On a gas cylinder trolley, a safety chain is anchored at the top of each upright. The anchor link hangs on an M10 bolt between two cheeks. This part is the cheek nearer the cylinder.

- Datum: the upright's flat front face and its outer side face.
- The bolt's axis lies 18 mm ahead of the front face and runs across the trolley.
- The side of the cheek that faces the other one lies 12 mm in from the upright's outer side.
- The front face is flat from 6 to 20 mm in from that side; the cheek is fixed there.
- The chain pulls with 1,200 N at most, the limit of its hook, up to 50° inward from straight ahead. Bolt and spacer tie both cheeks together.
- Rain and road dirt; 4,000 a year.

The inward part of the pull, 1,200 × sin 50° = 920 N, is what bends the cheek. I use 4 mm S235 sheet, which sits 12 to 16 mm in from the upright's side, wholly on the flat.

The cheek is 36 mm high, so its root has 36 × 4² / 6 = 96 mm³. The slanting link bears on its nose, 36 mm ahead of the root. Alone, the cheek would see 920 N × 36 mm / 96 mm³ = 345 MPa and yield at 235. It relies on the bolt and spacer that tie it to the other cheek, and the pair needs a pull test.

The nose is a half circle of 18 mm radius round the bolt, which leaves no corner to catch the chain. The 10.5 mm hole gives the M10 bolt a close clearance. The root is cut square, to butt on the upright for its weld. Laser cutting makes the outline and hole in one go, and tumbling takes off the burr.

The model, in FreeCAD:

```python
"""Inner lug. The origin lies on the bolt's axis, in the middle of the sheet, 14 mm in from the upright's outer side.
x points back to the upright, whose front face is at x = 18; z runs across the trolley."""

import FreeCAD as App
import Part
from FreeCAD import Vector

SHEET = 4  # the cheek's thickness
WEB = 60
BOLT_Y = -48
BOLT_HOLE = 10.5
LUG_R = 18
EAR_L = -WEB / 2 - BOLT_Y
length = EAR_L

z = -SHEET / 2
sides = Part.makePolygon([
    Vector(0, -LUG_R, z),
    Vector(length, -LUG_R, z),
    Vector(length, LUG_R, z),
    Vector(0, LUG_R, z),
])
nose = Part.Arc(Vector(0, LUG_R, z), Vector(-LUG_R, 0, z), Vector(0, -LUG_R, z)).toShape()
outline = Part.Wire(sides.Edges + [nose])

tab = Part.Face(outline).extrude(Vector(0, 0, SHEET))
tab = tab.cut(Part.makeCylinder(BOLT_HOLE / 2, SHEET + 2, Vector(0, 0, z - 1)))

result = tab
Part.show(result)
```
